- Use: cross member under the pedals of a racing simulator, in a deck that swings about a pivot just below.
- Sides: deck rails, 50 mm high, inner faces 400 mm to each side of the middle (datum); tops and bottoms flush.
- Top: a 3 mm aluminium floor plate, fixed by ST4.8 tapping screws at the middle and 330 mm to each side. Two steel bars, 20 mm wide, are welded on 210 mm to each side.
- Underneath: a 10 mm pivot pad, 84 mm wide, welded at the middle; on one of the two tubes also castor pads, 290 mm to each side.
- Load: up to 1.5 kN from a rail at one end, when someone stands on the deck's corner, carried by the nearer castor.
- Needed: 120 a year, both alike.

Someone on the corner loads the tube as a short cantilever, from the rail to the castor 110 mm further in. That is 1,500 x 110 = 165,000 N mm. A 50 x 50 x 2 mm S235 box tube has a section modulus of 5,700 mm3, so it sees 29 MPa. The square section also lies flush with the rails on both faces, which the floor plate above and the pads below both need.

It is sawn to 800 mm and welded between the rails. Three 3.8 mm holes in the top wall, at the middle and 330 mm to each side, are pilots for the tapping screws. With a 2 mm wall the screws cut their own thread, so there are no inserts or nuts that a technician can't reach. The open holes vent the tube during welding. Nothing is drilled for the pads and bars, because they are welded on. Powder coat comes last, over the whole deck.

The model, in OpenSCAD:

```openscad
// Floor tube.

$fn = 96;

DECK_TUBE = [50, 50, 2, 4];  // width, height, wall, corner radius
TREAD_PILOT = 3.8;
DECK_W = 900;
DECK_INNER = DECK_W - 2 * DECK_TUBE[0];
FLOOR_SCREWS_X = [-330, 0, 330];
eps = 0.01;

module rounded_rectangle(w, h, r) {
    offset(r = r)
        square([w - 2 * r, h - 2 * r], center = true);
}

// A length of box tube along x, about its middle.
module box_tube(size, length) {
    w = size[0];
    h = size[1];
    wall = size[2];
    r = size[3];
    rotate([90, 0, 90])
        linear_extrude(height = length, center = true)
            difference() {
                rounded_rectangle(w, h, r);
                rounded_rectangle(w - 2 * wall, h - 2 * wall, r - wall);
            }
}

module pilots(xs, z, wall = 2, d = TREAD_PILOT) {
    for (x = xs)
        translate([x, 0, z - wall - 1])
            cylinder(d = d, h = wall + 1 + eps);
}

difference() {
    box_tube(DECK_TUBE, DECK_INNER);
    pilots(FLOOR_SCREWS_X, DECK_TUBE[1] / 2, DECK_TUBE[2]);
}
```
